Background: a toy robot's head carries a swivelling horn on its right ear. A child sets it by hand, and it must stay there. Datum: the pivot, 0.3 mm outside the ear's flat face; u back, v up, z outward.

1. The ear's wall is 1.6 mm thick and has a 6.25 mm bearing hole.
2. Inside the head a keeper turns with the horn, from z = -2.03 inward. Its socket is 5.95 mm round with flats 4.65 mm apart, 4.1 mm deep. The flats run along a line 70 degrees above the forward direction. A 2.9 mm hole goes on through the keeper's last 1.3 mm, for a 2.6 x 8 mm tapping screw.
3. A rubber ring, 6 x 1.5 mm, lies between horn and ear and gives the friction. Squeeze it by 0.2 to 0.4 mm.
4. Swing: 10 degrees forward to 50 back. A hose under the ear leaves 10 mm below the pivot over that whole swing.
5. Load: 10 N at the tip against a stop.
6. Quantity: 60,000 a year.

Seen from outside this is a disc with a spike, 33 mm tall over the pivot. I mould it in ABS as a hollow shell with 1.4 mm walls, open toward the ear, so that its relief comes free from the mould. Two places stay thick: the boss at the pivot, with 3.5 mm of ABS round its pilot, and the solid bar on the disc's front edge, about 3.3 mm. They cool last and can leave shallow sink marks on the outside.

The pivot is moulded on: 6 mm round through the ear's wall, then a stub of 5.9 mm with flats 4.6 mm apart for the keeper. A cored 2.1 mm pilot takes a tapping screw from inside the head.

At the tip, 10 N makes 10 x 33 = 330 N mm. Taking the stub as a 4.6 mm round with its pilot, that is about 18 MPa of shear, which ABS stands.

A 9.2 mm boss presses on the rubber ring. It stands 1.15 mm from the ear, so the ring is squeezed by up to 0.35 mm. The disc's lower edge is cut close round the pivot to pass the hose at 50 degrees back.

The model, in CadQuery:

```python
"""Right horn. It is drawn as the left one, with x pointing back, and mirrored at the end: in the result x points forward."""

import math
import cadquery as cq

WALL = 1.6
DRAFT = 1.5
RIB_DRAFT = 0.6
LINE_WIDTH, LINE_DEPTH = 0.7, 0.35  # engraved panel lines
BELOW = -2  # where forms begin along the pull
PILOT_D = 2.1


def sides(outline):
    """Each side's first corner and outward normal."""
    ends = list(zip(outline, outline[1:] + outline[:1]))
    turn = math.copysign(1, sum(a[0] * b[1] - a[1] * b[0] for a, b in ends))
    return [(a, (turn * (b[1] - a[1]) / math.dist(a, b), turn * (a[0] - b[0]) / math.dist(a, b))) for a, b in ends]


def shrunk(outline, by):
    edges = sides(outline)
    return [tuple(p[k] - by * (m[k] + n[k]) / (1 + dot(m, n)) for k in (0, 1))
            for (_, m), (p, n) in zip([edges[-1]] + edges, edges)]


def strip(a, b, width=LINE_WIDTH):
    """The outline of a line of that width from a to b."""
    u = (b[1] - a[1]) / math.dist(a, b) * width / 2
    v = (a[0] - b[0]) / math.dist(a, b) * width / 2
    return [(a[0] + u, a[1] + v), (b[0] + u, b[1] + v), (b[0] - u, b[1] - v), (a[0] - u, a[1] - v)]


def dot(a, b):
    return sum(p * q for p, q in zip(a, b))


def lean(angle):
    return math.tan(math.radians(angle))


def stacked(outline, *levels):
    """A flat-faced solid through the outline, shrunk by some amount at each height."""
    rings = [[(*p, h) for p in shrunk(outline, by)] for by, h in levels]
    polygons = [rings[0], rings[-1]]
    for low, high in zip(rings, rings[1:]):
        polygons += [[low[k - 1], low[k], high[k], high[k - 1]] for k in range(len(low))]
    faces = [cq.Face.makeFromWires(cq.Wire.makePolygon(corners, close=True)) for corners in polygons]
    return cq.Workplane(obj=cq.Solid.makeSolid(cq.Shell.makeShell(faces)))


def rod(d, h0, h1, draft):
    """A round pin from h0, where it is d across, to h1; with draft it narrows on its way."""
    length = abs(h1 - h0)
    return cq.Workplane(obj=cq.Solid.makeCone(d / 2, d / 2 - length * lean(draft), length,
                                              cq.Vector(0, 0, h0), cq.Vector(0, 0, math.copysign(1, h1 - h0))))


def block(outline, roof, bevel, inset=0.0):
    """A convex outline, extruded with draft up to its roof, whose rim is chamfered; inset moves all faces inward."""
    half_angle = math.radians(90 - DRAFT) / 2  # between the normals of wall and roof
    leg = bevel - inset * (1 / math.cos(half_angle) - 1) / math.sin(half_angle)
    top = roof - inset
    rim = top - leg * math.cos(math.radians(DRAFT))

    def wall(h):
        return inset / math.cos(math.radians(DRAFT)) + h * lean(DRAFT)

    return stacked(outline, (wall(BELOW), BELOW), (wall(rim), rim), (wall(top) + leg, top))


def rounded(outline, roof, bevel, edge):
    """The block with all its edges rounded."""
    core = block(outline, roof, bevel, edge)
    return core.union(core.shell(edge))


O_RING_GAP = 1.25
HORN_RANGE = 60
HORN_LEAN = 10
HORN_PIN_D = 6
HORN_FLATS = 4.6
KEEPER_SOCKET = 4.1
HORN_GAP, HORN_RING_GAP = 0.3, O_RING_GAP - 0.1  # from the ear at the seam, where its draft leaves least room
KEEPER_FACE = -HORN_GAP - WALL - 0.13  # the horn's ring draws the keeper against the wall
HORN_WALL = 1.4

# u points back, h outward; the pivot is at the origin.
disc = ([(-9.5, -6), (-10.5, 4), (-8.5, 11), (-3.5, 18), (5, 15), (10.5, 6), (9.5, -4), (4, -8.8), (-4, -8.8)], 5.8, 2)
spike = ([(-6, 8), (5.5, 8), (3.8, 31), (2, 33.3), (-2, 33), (-5, 20)], 4.6, 1.5)
seat, end = HORN_RING_GAP - HORN_GAP, KEEPER_FACE

# hollowed to an even wall, open at the parting plane
half = (
    rounded(*disc, edge=0.5)
    .union(rounded(*spike, edge=0.5))
    .union(block([(-12, -4.5), (-12, 6), (-8.8, 8.5), (-8.8, -6.5)], 5, 0.9))
    .cut(cq.Workplane("XY", origin=(0, 0, -60)).box(200, 200, 60, centered=(True, True, False)))
    .cut(block(*disc, inset=HORN_WALL))
    .cut(block(*spike, inset=HORN_WALL))
)

# lines engraved in the disc's outer face
engraving = cq.Workplane("XY", origin=(0, 0, 5.8 - LINE_DEPTH))
half = half.cut(
    engraving.pushPoints([(-5, 6), (-5, -3.5)])
    .circle((3 + LINE_WIDTH) / 2)
    .circle((3 - LINE_WIDTH) / 2)
    .extrude(1)
)
for a, b in [((-1.5, -1), (3, -3)), ((-1.5, -3.5), (2.5, -5.5)), ((-2, 7), (2, 4))]:
    half = half.cut(cq.Workplane("XY", origin=(0, 0, 5.8 - LINE_DEPTH)).polyline(strip(a, b)).close().extrude(1))

# the boss, ended in the wall, and the pin
half = half.union(rod(9.2, seat, 5.8 - HORN_WALL / 2, -RIB_DRAFT))
half = half.union(rod(HORN_PIN_D + 0.04, 1.5, end + 0.1, RIB_DRAFT))

# a round stub with two flats
stub_d, h0, h1 = HORN_PIN_D - 0.1, end + 0.2, end - KEEPER_SOCKET
flats = stacked(
    [(-stub_d, -HORN_FLATS / 2), (stub_d, -HORN_FLATS / 2), (stub_d, HORN_FLATS / 2), (-stub_d, HORN_FLATS / 2)],
    (0, h0), ((h0 - h1 + 1) * lean(RIB_DRAFT), h1 - 1),
).rotate((0, 0, 0), (0, 0, 1), HORN_RANGE / 2 - HORN_LEAN - 90)
half = half.union(rod(stub_d, h0, h1, RIB_DRAFT).intersect(flats))

# a cored hole that narrows to PILOT_D
half = half.cut(rod(PILOT_D + 7 * lean(RIB_DRAFT), h1 - 0.5, 3, RIB_DRAFT))

result = half.mirror("YZ")
```
